This part closes the upper end of a sealed outdoor cabinet and completes the frame on which the door's foam seals. Taking the middle of its outer face's rear edge as datum (x across, y down into the cabinet, z forward), it meets a shell of 1.21 mm coated mild steel that is 300 mm wide, with outer corner radii of 2.71 mm at the back and front flanges at z 189 whose ends are cut at 45°; the shell's lips have their inner faces at x ±125.8, rise to z 205 and end at y 23. A door stay's bracket, 28 mm wide, sits behind the front at x 80 and pulls forwards and sideways with about 460 N; rain and -40 to +50 °C apply, and 2,000 are needed a year.

The foam needs an unbroken frame, so the panel carries its own share of it: a flange turned down at the front and a lip turned forward from that. Making them in one piece with the panel leaves seams only at the corners.

It is DC01 steel, 1.21 mm thick like the shell, so that both edges melt evenly in the weld. The laser cuts the blank, the brake bends lip and flange with 1.5 mm inside radius, and the body is powder coated after welding.

The lip's outer face lies 23 mm below the top, level with the ends of the shell's lips. It rises 16 mm and is 251.6 mm long, so it closes the space between them. The flange's ends run at 45° against the shell's cuts, which gives the torch a straight seam. The two rear corners are rounded to 2.71 mm to follow the shell's bends. The flange also gives the stay's bracket a face to be welded to.

The model, in FreeCAD:

```python
"""Top panel."""

import FreeCAD as App
import Part
from FreeCAD import Vector

WIDTH, DEPTH = 300, 189
SHEET = 1.21  # like the shell
BEND = 1.5
ROUND = SHEET + BEND
FLANGE = 23
LIP = 16
LIP_X = WIDTH / 2 - FLANGE


def both_sides(half):
    return [(-u, v) for u, v in reversed(half)] + half


def arc(start, end, centre):
    middle = (start + end) * 0.5 - centre
    middle.normalize()
    return Part.Arc(start, centre + middle * (start - centre).Length, end).toShape()


def bent(t=SHEET, r=BEND):
    """The section of a sheet of thickness t, bent with inside radius r."""
    points = [
        Vector(-WIDTH / 2, y, z)
        for y, z in [
            (0, 0),
            (0, DEPTH - t - r),
            (t + r, DEPTH),
            (FLANGE - r, DEPTH),
            (FLANGE, DEPTH + r),
            (FLANGE, DEPTH + LIP),
            (FLANGE + t, DEPTH + LIP),
            (FLANGE + t, DEPTH + r),
            (FLANGE - r, DEPTH - t),
            (t + r, DEPTH - t),
            (t, DEPTH - t - r),
            (t, 0),
        ]
    ]
    back = Vector(-WIDTH / 2, t + r, DEPTH - t - r)
    front = Vector(-WIDTH / 2, FLANGE - r, DEPTH + r)
    centres = {1: back, 3: front, 7: front, 9: back}  # by the arc's first point

    edges = []
    for i, start in enumerate(points):
        end = points[(i + 1) % len(points)]
        if i in centres:
            edges.append(arc(start, end, centres[i]))
        else:
            edges.append(Part.LineSegment(start, end).toShape())
    return Part.Face(Part.Wire(edges))


def mitre():
    """The part of the front flange that belongs to an end panel, in plan."""
    points = both_sides([(WIDTH / 2, 0), (WIDTH / 2, ROUND), (WIDTH / 2 - ROUND, ROUND), (LIP_X + BEND, FLANGE - BEND),
                         (LIP_X - SHEET, FLANGE - BEND), (LIP_X - SHEET, FLANGE + SHEET)])
    return Part.Face(Part.makePolygon([Vector(x, y, 0) for x, y in points + points[:1]]))


panel = bent().extrude(Vector(WIDTH, 0, 0))
panel = panel.common(mitre().extrude(Vector(0, 0, DEPTH + LIP))).removeSplitter()

# the two bottom corners
corners = [e for e in panel.Edges if e.BoundBox.ZMax < 0.001 and e.BoundBox.XLength < 0.001]
panel = panel.makeFillet(ROUND, corners)

result = panel
Part.show(result)
```
